A vacuum gate is drawn against its partner plate by four leaf springs, each fixed to the gate by a post; 1,600 posts are wanted a year. The gate is 6.7 mm thick, with an 8 mm hole and, in its front face, a sink 14 mm wide and 1.6 mm deep. Nothing may stand above that face, and the joint must be leak-tight, since the gate parts vacuum from air. The spring's root lies 11.55 mm behind the gate's rear face, held by an M4 × 6 button screw through 0.91 mm of spring. On the way the post passes a slot 10 mm wide in a sliding carriage. The spring's tip, 61 mm above or below the post, presses with up to 39 N. No hole may trap gas.

For a leak-tight joint the post is welded, and the sink gives room to do it. Its head is 11 mm wide and 1.5 mm high, so it stays 0.1 mm under the face. The head's edge slopes down to 0.5 mm, which opens a groove for the seam all round. 316L suits that weld.

The shank is 7.96 mm in diameter, a close fit in the hole with 1 mm to spare on each side in the carriage's slot. From under the head it is 16.65 mm long, which puts its end at the spring's root.

An M4 hole 9 mm deep takes the screw, which enters about 5 mm. A 1.5 mm cross hole near the bottom vents the space below it. It runs across the spring's length, where bending is least. The spring's 39 × 61 = 2,380 N·mm makes about 51 MPa in the drilled shank. Shank, thread and head are turned, and the vent is drilled in a jig.

CAD program (build123d, mm):

```python
"""Spring stud. z = 0 is the underside of its head, on the floor of the gate's sink; z rises toward the gate's front face, and the spring lies along y.
PLATE_Y and LEAF_Y count from the carriage's middle plane: forward to the gate's rear face, and back to the spring's root."""

from build123d import *

PLAY = 0.04
PLATE_T = 6.7
PLATE_Y = 3.95
STUD_D = 8
STUD_HEAD_D = 11
STUD_SINK = 1.6
STUD_HOLE = 9
STUD_VENT = 1.5
LEAF_Y = 7.6
STUD_VENT_Z = STUD_SINK - PLATE_T - PLATE_Y - LEAF_Y + STUD_HOLE - STUD_VENT / 2 - 0.1


def turned(*points):
    """Revolves a half section of (radius, z) points about z."""
    with BuildPart() as body:
        with BuildSketch(Plane.XZ):
            Polygon(*points, align=None)
        revolve(axis=Axis.Z)
    return body.part


def stud(end_y):
    """Its head is welded vacuum-tight to the gate."""
    r, head, length = (STUD_D - PLAY) / 2, STUD_HEAD_D / 2, end_y + PLATE_Y + PLATE_T - STUD_SINK
    return turned((0, -length), (r - 0.3, -length), (r, 0.3 - length), (r, 0), (head, 0), (head, 0.5), (head - 3, STUD_SINK - 0.1), (0, STUD_SINK - 0.1))


with BuildPart() as body:
    add(stud(LEAF_Y))
    with Locations(body.faces().sort_by(Axis.Z)[0]):  # M4, blind
        Hole(2, STUD_HOLE)
    with Locations(Plane.YZ.shift_origin((0, 0, STUD_VENT_Z))):  # vents it
        Hole(STUD_VENT / 2)

result = body.part
```
